Design the shelf that carries two motor controllers and a computer beside the battery bay of a survey drone. Datum: x outboard from the centre line, y aft.

It hangs on a 3 mm upright frame plate whose outer face is at x 53; that plate can be slotted. It has a window from y -309 to -187, its sill level with the shelf's top, through which the computer slides out. A bulkhead's front face is at y -87. The belly skin leaves room out to x 122 and forward to y -308.

- Controllers, 42 g each: M3 screws at x 64.5 and 87.5, each at y -160 and -100.
- Computer, 75 g: M3 screws at x 59, y -298 and -230. Its outer edge is held by two clips with 3 x 4 mm pegs at x 112.75, same y.
- Bonded nuts with 11 mm flanges sit underneath.

Manoeuvres reach 3.5 g. Dry air. 30 a year.

All units together weigh 159 g, so 3.5 g makes 5.5 N, about 26 mm out from the frame plate. That is 0.14 N m, and a flat sheet is enough: 3 mm plywood, laser cut and varnished.

The sheet is 66 x 219 mm, from the frame plate to x 119 and back to the bulkhead. Two tabs, each 20 mm long, pass through the plate at y -270 and -120. The front one lies in the sill of the plate's window, open above, so only the rear one is counted on against tipping. It sees about 4.8 MPa, which is little for plywood. Both set the shelf's height without a jig.

Screw holes are 3.4 mm. The clip slots are 3.2 x 4.2 mm, which gives the pegs 0.2 mm of play for glue. Two windows, 32 x 48 and 44 x 44 mm with 6 mm corners, take out weight between the fixings and leave room for the nuts' flanges.

The model, in build123d:

```python
"""Port shelf."""

from functools import cache
from build123d import *

PLAY = 0.2
PLY = 3
TAB = 20
LONGERON_X = 51.5
LONGERON_TOP = 33
BULKHEADS_Y = (-349.5, -85.5, 41.5)
SHELVES = {"nose": (-432, -351, -33, (-410, -372)), "battery": (-348, -87, -50, (-320, -225, -130)), "payload": (-84, 0, -47, (-68, -34)),
           "deck": (-84, 40, LONGERON_TOP, (-35, 5))}
SIDE_SHELF_X, SIDE_SHELF_FRONT, SIDE_SHELF_Z, SIDE_TABS = 119, -306, -9, (-270, -120)
ESC_EARS = 60
ESC_Y = -130
ESCS_X = (64.5, 87.5)
PUSH_ESC_AT = (-4, -104)
BOARD_AT = (-86, -248)
BOARD_HOLES = [(26, -48), (26, 48)]
COMPUTER, COMPUTER_AT, COMPUTER_HOLES = (56, 76, 16), (83, -264), [(-24, -34), (-24, 34)]
CLIP_BACK = 3.5
CLIP_PEG = (3, 4)
M3_CLEAR = 3.4
BAY_X = LONGERON_X - PLY / 2


def opposite(place, flip="x"):
    """The place of the starboard copy of a piece that is symmetric in its own flip axis, or mirrored in it."""
    p = Plane(place)
    origin, x, z = (Vector(-v.X, v.Y, v.Z) for v in (p.origin, p.x_dir, p.z_dir))
    return Location(Plane(origin, x_dir=-x if flip == "x" else x, z_dir=-z if flip == "z" else z))


def both(*places, flip="x"):
    return [*places, *(opposite(p, flip) for p in places)]


def plate(sketch, thick=PLY):
    with BuildPart() as piece:
        extrude(Pos(0, 0, -thick / 2) * sketch, amount=thick, dir=(0, 0, 1))
    return piece.part


def opening(left, right, low, high, radius=0):
    """A window or slot, as a sketch to take out of the one at hand, or to add to it."""
    middle, size = Pos((left + right) / 2, (low + high) / 2), (abs(right - left), abs(high - low))
    with BuildSketch(mode=Mode.PRIVATE) as window:
        RectangleRounded(*size, radius) if radius else Rectangle(*size)
    return middle * window.sketch


ESCS = [*both(*(Pos(x, ESC_Y, SIDE_SHELF_Z) for x in ESCS_X)), Pos(*PUSH_ESC_AT, SHELVES["battery"][2]) * Rot(0, 0, 90)]
ESC_HOLES = [p * Pos(0, end * ESC_EARS / 2, 0) for p in ESCS for end in (-1, 1)]
BOARD_FEET, COMPUTER_FEET = ([Pos(*at, SIDE_SHELF_Z) * Pos(hole) for hole in holes] for at, holes in ((BOARD_AT, BOARD_HOLES), (COMPUTER_AT, COMPUTER_HOLES)))
COMPUTER_CLIPS = [Pos(*COMPUTER_AT, SIDE_SHELF_Z) * Pos(COMPUTER[0] / 2, y, 0) for _, y in COMPUTER_HOLES]
COMPUTER_PEG = Pos(CLIP_BACK / 2, 0, 0)


def side_shelf(side, holes, pegs, *windows):
    front, back = SIDE_SHELF_FRONT, BULKHEADS_Y[1] - PLY / 2
    with BuildSketch() as sheet:
        add([opening(side * (BAY_X + PLY), side * SIDE_SHELF_X, front, back), *(opening(side * BAY_X, side * SIDE_SHELF_X, y - TAB / 2, y + TAB / 2) for y in SIDE_TABS)])
        with Locations(*(tuple(p.position)[:2] for p in holes)):
            Circle(M3_CLEAR / 2, mode=Mode.SUBTRACT)
        with Locations(*(tuple(p.position)[:2] for p in pegs)):
            Rectangle(*(s + PLAY for s in CLIP_PEG), mode=Mode.SUBTRACT)
        add([opening(side * a, side * b, *ends, 6) for a, b, *ends in windows], mode=Mode.SUBTRACT)
    return plate(sheet.sketch)


@cache
def make_port_shelf():
    return side_shelf(1, ESC_HOLES[:4] + COMPUTER_FEET, [p * COMPUTER_PEG for p in COMPUTER_CLIPS], (70, 102, -288, -240), (64, 108, -218, -174))


result = make_port_shelf()
```
